An angler reaches through a hatch in a boat's deck and plugs in a battery. Design the support for the socket and its fuse, to be mounted on the nearly upright wall beneath.

Take the wall's face as x = 0, the middle of the free space as y = 0 and z up, in mm. Other units limit you to y = -30 to 30. The hatch's near edge is at x = 12, about 68 above the support; anything the angler handles must lie beyond that edge.

The socket measures 10.2 x 5.2 and 10 high, and the plug comes from above. The fuse holder measures 11 x 18 and 26 high, with a cap 13 x 20 that pulls off upward. Both have 3 mm leads, which leave the socket and the fuse holder downward.

Allow for a 50 N push on the plug. The wall is thin ABS and must not be drilled, since there is water behind it. Damp air, 0 to 35 °C; 200 a year.

With no holes allowed, glue carries the load, so the ledge needs a tall pad against the wall. I print it in ASA, flat on its underside.

The pad is 50 mm long and 20 mm high. The shelf is 35 mm deep and 6 mm thick, and a 3 mm gusset at each end ties it to the pad.

The socket's centre is 26 mm from the wall and the fuse holder's 23.5 mm. Even the fuse's cap starts at 17 mm, clear of the hatch's edge. They sit 26 mm apart along the wall, which leaves 13 mm between the socket and the fuse's cap.

Each unit is glued into a pocket 4 mm deep with 0.2 mm of play all round. Below it a slightly smaller opening goes right through, so the unit rests on a rim and the leads can pass down.

A 50 N push on the socket gives 50 x 26 = 1,300 N mm at the wall. Over the pad that is about 0.4 MPa in the glue.

The part in build123d (millimetres):

```python
"""Socket ledge. Its pad is bonded to the wall, on x = 0. Socket and fuse holder seat in pockets of its shelf, on z = 0, and their leads pass below."""

from build123d import *

SEAM = 0.2
LEDGE = (35, 50, 6)
LEDGE_PAD = (3, 14)
LEDGE_POCKET = 4
PACK_SOCKET = (10.2, 5.2, 10)
PACK_SOCKET_AT = (26, -14)
FUSE_HOLDER = (11, 18, 26)
FUSE_HOLDER_AT = (23.5, 12)
DOWN = (Align.CENTER, Align.CENTER, Align.MAX)

(out, long, thick), (pad, high) = LEDGE, LEDGE_PAD
with BuildPart() as ledge:
    with BuildSketch(Plane.XZ):
        Polygon((0, -thick), (out, -thick), (out, 0), (pad + high, 0), (pad, high), (0, high), align=None)
    extrude(amount=long / 2, both=True)
    with Locations((pad, 0)):  # leaves a gusset at each end
        Box(out, long - 2 * pad, high, align=(Align.MIN, Align.CENTER, Align.MIN), mode=Mode.SUBTRACT)
    for at, (x, y, _) in ((PACK_SOCKET_AT, PACK_SOCKET), (FUSE_HOLDER_AT, FUSE_HOLDER)):
        with Locations(at):
            Box(x + 2 * SEAM, y + 2 * SEAM, LEDGE_POCKET, align=DOWN, mode=Mode.SUBTRACT)
            Box(x - 1.4, y - 1.4, thick, align=DOWN, mode=Mode.SUBTRACT)

result = ledge.part
```
